Please design the hollow input shaft of a cycloidal reducer. It takes the motor's torque, 15 N m at peak, and swings three discs. z runs from the motor's flange face.

The motor shaft (22 h6, ending at 58, with a 6 mm key from 22 to 54 rising 2.5 above it) must slide in and out by hand. A 35 mm seal runs at 15.4 to 22.4. Two 6007 bearings sit at 24.5 to 38.5 and 78.5 to 92.5, their outer rings already pressed into other parts. Between 43 and 76, three roller cages, 10.6 wide at 11 pitch, run straight on your part with a throw of 0.7 at 0°, 120° and 240°. All are 56 outside; the bores are 38, 42 and 38, and the middle one must pass over an end one. A 30 mm core plug closes the far end against grease.

Each cage bears up to 4.2 kN lasting and 7.8 at peaks, turning with the shaft at up to 3,000 rpm. 2,000 a year.

Rollers run directly on this shaft, so its surface must be hard, while the metal over the keyway should stay tough. 16MnCr5 gives both: turned, keyway broached, case-hardened 0.8 deep to 60 HRC, then ground.

The eccentrics are ground 0.004 under their cages. The middle one is 42 for a reason: seen from its centre, an end eccentric of 38 reaches 19 + 1.2 = 20.2, and a cage bored 42 clears that with 21. Small tapers at the ends of each eccentric lead the cages on.

The load turns with the shaft, so it stands still on the bearings' inner rings. They can therefore slide, and I grind the journals to 34.985. The shaft then goes in by hand and no press force passes through the balls. The core plug is pressed 0.09 into a wall of 2.5 under the far journal and swells it by 0.01 to 0.03, which can take up this play of 0.015. So the plug goes in first, and that journal is ground to size afterwards. The front journal runs on to 14, under the seal.

The bore is 22, with the keyway cut right through to 13.8 from the axis. That leaves over 3 mm of wall, and stays inside the plug's 30 mm seat, so the plug still seals.

The model, in build123d:

```python
"""Eccentric shaft."""

import math
from build123d import *

G5 = 0.015
SHAFT_END_D = 22
MOTOR_KEY = (6, 6, 32)
KEY_TOP = 2.8
INPUT_BEARING = (35, 62, 14)
RING_END_Z = 76
DISCS = 3
THROW = 0.7
GRADE = 0.002  # the roller cages are sorted by size in steps of this much
STAGE_Z = 43
DISC_PITCH = 11
LEAD_IN, CAM_LEAD = 0.3, 0.8  # the taper at each end of an eccentric: its depth on the radius, and its length
CAM_D = (38, 42, 38)  # the middle cage passes over an outer eccentric
CAGE_PLAY = 2 * GRADE
END_RING_L = 2.5
ECCENTRIC_START = 14
CAP_D, CAP_L, CAP_PRESS = 30, 5, 0.09  # the plug keeps the grease out of the motor's bore
INPUT_JOURNAL_D = INPUT_BEARING[0] - G5
PILOT_BEARING_Z = RING_END_Z + END_RING_L
ECCENTRIC_END = PILOT_BEARING_Z + INPUT_BEARING[2]


def polar(radius, angle):
    return radius * math.cos(math.radians(angle)), radius * math.sin(math.radians(angle))


def pattern(diameter, count, start=0):
    return [polar(diameter / 2, start + 360 * k / count) for k in range(count)]


def chamfered(outline):
    """A turned outline with its chamfers worked in."""
    points = []
    for k, (d, z, *size) in enumerate(outline):
        if not size:
            points.append((d, z))
            continue
        for other in (outline[k - 1], outline[(k + 1) % len(outline)]):
            share = size[0] / math.hypot((other[0] - d) / 2, other[1] - z)
            points.append((d + (other[0] - d) * share, z + (other[1] - z) * share))
    return points


def half_section(outline):
    with BuildSketch(Plane.XZ) as section:
        with BuildLine():
            Polyline(*[(d / 2, z) for d, z in chamfered(outline)], close=True)
        make_face()
    return section.sketch


CAM_CENTRES = pattern(2 * THROW, DISCS)
ECCENTRIC_CORE = [(SHAFT_END_D, ECCENTRIC_START, 1), (INPUT_JOURNAL_D, ECCENTRIC_START, 1.2), (INPUT_JOURNAL_D, ECCENTRIC_END, 0.5), (CAP_D - CAP_PRESS, ECCENTRIC_END, 0.3),
                  (CAP_D - CAP_PRESS, ECCENTRIC_END - CAP_L), (SHAFT_END_D, ECCENTRIC_END - CAP_L)]


def cam_race(k):
    """The outside of eccentric k, about its own centre, with a lead-in at each end."""
    d, start, end = CAM_D[k] - CAGE_PLAY, STAGE_Z + k * DISC_PITCH, STAGE_Z + (k + 1) * DISC_PITCH
    return [(d - 2 * LEAD_IN, start), (d, start + CAM_LEAD), (d, end - CAM_LEAD), (d - 2 * LEAD_IN, end)]


with BuildPart() as shaft:
    revolve(half_section(ECCENTRIC_CORE), Axis.Z)
    for k, (x, y) in enumerate(CAM_CENTRES):
        race = cam_race(k)
        section = half_section([(CAP_D, race[0][1]), *race, (CAP_D, race[-1][1])])
        revolve(section.moved(Pos(x, y)), Axis((x, y, 0), (0, 0, 1)))
    with Locations((0, 0, ECCENTRIC_START)):
        Box(SHAFT_END_D / 2 + KEY_TOP, MOTOR_KEY[0], ECCENTRIC_END - ECCENTRIC_START, align=(Align.MIN, Align.CENTER, Align.MIN), mode=Mode.SUBTRACT)

result = shaft.part
```
